In a small holding brake, four springs press a lined disc with 104 N against a fixed plate. The lining is a ring from 27 to 36.4 mm in diameter, and its friction puts 0.66 Nm into the plate. Three M2.5 screws hold the plate on spacers, at radius 21.5 mm and at 1, 121 and 241 degrees from x. The spacers end level with the lining's face, which is the datum; ahead of it are 6 mm of room for plate and screw heads together. The shaft that turns inside is up to 18.9 mm thick where the plate must pass over it at assembly. The housing bore around the plate is 49 mm, and leads along its wall at 61 degrees reach in to 21.3 mm from the axis. The brake needs one plate, so 600 are made a year.

The lining and the three spacers bear on the same face, so that face must be flat. The plate is turned and parted from C45 bar, drilled in a jig, milled to its flat for the leads and ground on both sides, which makes it a plain ring with no steps.

It is 2.5 mm thick. Two screws stand 37 mm apart, and a third of the spring force, 35 N, bends the ring between them. Where the flat for the leads narrows it to 8.9 mm, that gives about 6 x (35 x 37 / 4) / (8.9 x 2.5²) = 35 MPa, low for C45. With 2.5 mm screw heads the stack is 5 mm high and fits the room.

The 24 mm bore clears the shaft's thickest part by 2.5 mm all round and stays inside the lining, which therefore bears over its full width. The outside is 48 mm, 0.5 mm clear of the housing. A flat at 20.9 mm from the axis leaves the leads their way. The screw holes are 2.9 mm.

The model, in build123d:

```python
"""Counter plate."""

import math
from build123d import *

CLEAR = {2.5: 2.9, 3: 3.4, 4: 4.5, 5: 5.5, 6: 6.6}
LEAD_ANGLE = 61
YOKE_D = 48
YOKE_FLAT = 20.9
PLATE_T = 2.5
PLATE_BORE = 24
SPACER_R = 21.5


def turn_xy(point, angle):
    c, s = math.cos(math.radians(angle)), math.sin(math.radians(angle))
    return (c * point[0] - s * point[1], s * point[0] + c * point[1], *point[2:])


def polar(radius, angle):
    return turn_xy((radius, 0), angle)


def around(point, count, first=0):
    return [turn_xy(point, first + k * 360 / count) for k in range(count)]


SPACER_ANGLE = LEAD_ANGLE + 60
SPACER_HOLES = around((SPACER_R, 0), 3, SPACER_ANGLE)


def chamfered(corners):
    """The points (radius, z) of a turned section, with its chamfers cut."""
    plain = [Vector(c[0] / 2, c[1]) for c in corners]
    points = []
    for k, (corner, here) in enumerate(zip(corners, plain)):
        ends = [here + (plain[n % len(plain)] - here).normalized() * corner[2] for n in (k - 1, k + 1)] if corner[2:] else [here]
        points += [(p.X, p.Y) for p in ends]
    return points


def half_section(corners):
    with BuildSketch(Plane.XZ) as sketch:
        Polygon(*chamfered(corners), align=None)
    return sketch.sketch


def on_face(points, z, up=True):
    """Places for holes in the face at z that looks along +z (up) or along -z."""
    return [Location((x, y, z), (0 if up else 180, 0, 0)) for x, y in points]


LEAD_FLAT = Plane((*polar(YOKE_FLAT, LEAD_ANGLE), 0), z_dir=(*polar(-1, LEAD_ANGLE), 0))
PLATE = [(YOKE_D, 0, 0.3), (YOKE_D, PLATE_T, 0.3), (PLATE_BORE, PLATE_T, 0.3), (PLATE_BORE, 0, 0.3)]

with BuildPart() as part:
    revolve(half_section(PLATE), Axis.Z)
    split(bisect_by=LEAD_FLAT)
    with Locations(*on_face(SPACER_HOLES, PLATE_T)):
        Hole(CLEAR[2.5] / 2)

result = part.part
```
